Drill rigs brace themselves against the roadway's roof with a ram and loose tubes stacked on top of it. This part joins each tube to whatever stands below. It stays in the lower end of its tube for good.

- Tubes: 90 outside, 74 inside; the bore may vary by 0.4.
- Ram: 88 outside, with a socket 74 wide and 105 deep.
- Below each joint face, at 55, an M12 bolt crosses tube or ram.
- Load: 63 kN of thrust. When the ram draws back, the bolt pulls the parts above it off the roof; allow 1 kN.
- One man lifts the tubes overhead and plugs them in by lamplight, with grit on everything.
- The joints should stay nearly straight.
- 360 a year.

Thrust should never pass through the bolt, so a collar takes it face to face. The ram's end bears on 1781 mm², which makes 35 MPa at 63 kN. Plain S355 bar is ample, turned and cross-drilled.

- **Plug below:** 73.2 across and 100 long. The 0.8 mm of play swallows the tube's tolerance and some grit, and over that length a joint can lean only about half a degree, or three quarters of a degree in a tube whose bore is 0.4 over size. It stops 5 mm short of the ram socket's floor. Its end tapers by 4 mm a side over 8 mm, to find the hole overhead.
- **Collar:** 98 across, 40 high. It stands 4 mm proud of the tube, which gives the weld a ledge.
- **Pilot above:** 73.4 across, 30 long, to centre the tube for welding.

A 13.5 mm cross hole, 55 below the face, leaves the M12 bolt slack, so it only keeps the joint from pulling apart.

The model, in FreeCAD:

```python
"""Prop spigot."""

import FreeCAD as App
import Part
from FreeCAD import Vector

CLEAR = {6: 6.6, 8: 9, 10: 11, 12: 13.5, 16: 17.5, 20: 22, 24: 26}
PROP_D = 90
PROP_WALL = 8
PROP_COLLAR = 40
PROP_SPIGOT = 100
PROP_PIN = 55
PROP_BORE = PROP_D - 2 * PROP_WALL  # cold-drawn tube to EN 10305-1, whose bore holds 0.4


def turned(*profile):
    """The solid of a (diameter, z) profile."""
    points = [Vector(d / 2, 0, z) for d, z in profile]
    face = Part.Face(Part.makePolygon(points + points[:1]))
    return face.revolve(Vector(0, 0, 0), Vector(0, 0, 1), 360)


def prop_plug(*upper):
    plug = PROP_BORE - 0.8
    solid = turned((0, -PROP_SPIGOT), (plug - 8, -PROP_SPIGOT), (plug, 8 - PROP_SPIGOT), (plug, 0), (96, 0), (98, 1), (98, PROP_COLLAR - 1), (96, PROP_COLLAR), *upper)
    pin = Part.makeCylinder(CLEAR[12] / 2, 2 * PROP_D, Vector(-PROP_D, 0, -PROP_PIN), Vector(1, 0, 0))
    return solid.cut(pin)


end = PROP_COLLAR + 30
spigot = prop_plug((PROP_BORE - 0.6, PROP_COLLAR), (PROP_BORE - 0.6, end - 2), (PROP_BORE - 4, end), (0, end))

result = spigot
Part.show(result)
```
